- Datum: the top face of a tinned 6061-T6 terminal block, on the axis of a tapped hole.
- The hole is 11/16-16 UN, countersunk to 18.3 mm. It opens 8.45 mm down into a 19 mm cross bore, whose axis lies 17.95 mm below the datum.
- This part clamps a stranded or solid cable against the bore's round floor. Cables run from 4.1 mm across (13.3 mm²) to 17.3 mm.
- It must lift clear of the bore without leaving its thread, and stand no more than 23 mm above the datum when it does.
- Tool: a 3/8 in hex key (9.525 mm), from above.
- Load: 31 N m on the largest cable, which makes 14 kN of thrust; about 12 N m on the smallest.
- The clamp must stay tight as the block warms and cools, with conductors at up to 90 °C.
- 100,000 are needed a year.

Clamping 13.3 mm² in a 19 mm bore settles the point. It is rounded to the bore's 9.5 mm radius, with a 5 mm flat, so it nests in the floor and leaves only about 1 mm² open.

At 23.8 mm long, the screw clears the bore when it stands 15.4 mm above the block, with 2.6 mm of thread still held. The hex key calls for a socket, and without a head the screw can follow small wires down below the block's top.

The material is 6061-T6, like the block, so both expand together. Tin and dry wax keep the threads from galling.

Aluminium flats need length to bear 31 N m: the hexagon is 9.6 mm across flats and 14 mm deep. Its corners leave about 2.2 mm of wall to the thread root.

It is turned from bar, then broached. The 9.7 mm pilot is slightly wider than the flats, to ease the broach, and runs 1.5 mm deeper to hold the chips.

The part in CadQuery (millimetres):

```python
"""Set screw. The origin is the middle of the top face, and the tip points down."""

import cadquery as cq
from math import cos, radians, sin, sqrt, tan

INCH = 25.4
BORE_D = 19.0
DRILL_ANGLE = 118
THREAD_D = 11 / 16 * INCH
SCREW_L = 15 / 16 * INCH
TOP_CHAMFER = 1.4
POINT_R, TIP_D = BORE_D / 2, 5.0  # oval point with a small flat, which nests in the bore's floor to pack 6 AWG
SOCKET_AF, SOCKET_SINK_D = 9.6, 12.5
SOCKET_DEPTH = 14.0  # deep, so that aluminium flats bear the full torque
PILOT_D, PILOT_DEPTH = 9.7, SOCKET_DEPTH + 1.5  # with room for the broach's chips
POINT_Z = sqrt(POINT_R**2 - TIP_D**2 / 4) - SCREW_L
RIM_Z = POINT_Z - sqrt(POINT_R**2 - THREAD_D**2 / 4)


def point(d):
    """Length of the point of a drill of diameter d."""
    return d / 2 / tan(radians(DRILL_ANGLE / 2))


def drilled(d, depth, sink_d):
    """A countersunk, drilled hole, from the origin down."""
    return (
        cq.Workplane("XZ")
        .polyline([(0, 0), (0, -depth - point(d)), (d / 2, -depth), (d / 2, (d - sink_d) / 2), (sink_d / 2, 0)])
        .close()
        .revolve(360, (0, 0), (0, 1))
    )


pilot = drilled(PILOT_D, PILOT_DEPTH, SOCKET_SINK_D)
socket = cq.Workplane("XY").polygon(6, SOCKET_AF / cos(radians(30))).extrude(-SOCKET_DEPTH)
rim, tip = (THREAD_D / 2, RIM_Z), (TIP_D / 2, -SCREW_L)
arc_middle = (POINT_R * sin(radians(45)), POINT_Z - POINT_R * cos(radians(45)))
screw = (
    cq.Workplane("XZ")
    .moveTo(*tip)
    .lineTo(0, -SCREW_L)
    .lineTo(0, 0)
    .lineTo(THREAD_D / 2, 0)
    .lineTo(*rim)
    .threePointArc(arc_middle, tip)
    .close()
    .revolve(360, (0, 0), (0, 1))
    .faces(">Z")
    .edges()
    .chamfer(TOP_CHAMFER)
    .cut(pilot)
    .cut(socket)
)

result = screw
```
